A rack monitor's tray, open at the top, needs closing above and at both sides. Measured from the tray's centre plane (x), rear face (y) and underside (z), the tray is 429.8 mm wide and 178 deep. Its front and rear lips lie at z = 42.1 and have countersunk M3 threads at y = 8, x = ±65 and ±195, and at y = 170, x = -195, -55, 65 and 195. Dimples 0.2 mm high stand on its sides at z = 21.5, every 22 mm, and must touch this part to bond it.

Rack brackets bear on this part's outside, 432 mm apart, and their M4 screws pass through it at y = 120 and 164, z = 9.5 and 33.5. The next unit's space in the rack starts at z = 43.7, and a hand may press 100 N on the rear edge. It is used in dry rooms, and 4,000 are needed a year.

The brackets and the tray leave 1.1 mm a side, so 0.91 mm galvanised steel fits with a 0.2 mm gap, which the dimples close. I make it an inverted U, punched flat, folded twice and powder coated, with the skirts masked inside where the dimples touch. The skirts are bent half a degree too far, so that they press on the dimples.

The top ends at z = 43, and nothing may stand far above that, so the screws are countersunk M3. The 6 mm countersinks go 0.65 mm deep and leave a rim of 0.26 mm; the screw's cone continues into the lip's own countersink.

The hole at x = -55 follows the tray. If the cover is put on back to front, two screws miss their threads and show the mistake. The bracket screws pass through 5 mm holes, so the cover doesn't decide where the brackets sit. The skirts end 0.2 mm above the tray's underside, and their lower corners are rounded to 2 mm for the hands.

CAD program (CadQuery, mm):

```python
"""Cover."""

import cadquery as cq

WIDTH, HEIGHT = 432, 43
DEPTH = 178
COVER_T = 0.91
BEND_R = 1
TRAY_H = HEIGHT - COVER_T
SKIRT_Z, SKIRT_R, SKIRT_HOLE = 0.2, 2, 5
LIP_SCREW = 8
COVER_SCREWS = ([(x, LIP_SCREW) for x in (-195, -65, 65, 195)]
                + [(x, DEPTH - LIP_SCREW) for x in (-195, -55, 65, 195)])  # one is offset, to key the cover
SINK_D = 6
SINK_HOLE = 4.7
BRACKET_HOLES = [(back, up) for back in (14, 58) for up in (-12, 12)]
SIDE_HOLES = [(DEPTH - back, HEIGHT / 2 + up) for back, up in BRACKET_HOLES]

inside = (
    cq.Workplane("XY", origin=(0, 0, SKIRT_Z))
    .box(WIDTH - 2 * COVER_T, DEPTH, TRAY_H - SKIRT_Z, centered=(True, False, False))
    .edges("|Y and >Z").fillet(BEND_R)
)
side_holes = (
    cq.Workplane("YZ")
    .pushPoints(SIDE_HOLES)
    .circle(SKIRT_HOLE / 2)
    .extrude(WIDTH, both=True)
)

cover = (
    cq.Workplane("XY", origin=(0, 0, SKIRT_Z))
    .box(WIDTH, DEPTH, HEIGHT - SKIRT_Z, centered=(True, False, False))
    .edges("|Y and >Z").fillet(BEND_R + COVER_T)
    .cut(inside)
    .edges("|X and <Z").fillet(SKIRT_R)
    .cut(side_holes)
    .faces(">Z").workplane(origin=(0, 0, HEIGHT))
    .pushPoints(COVER_SCREWS)
    .cskHole(SINK_HOLE, SINK_D, 90)
)

result = cover
```
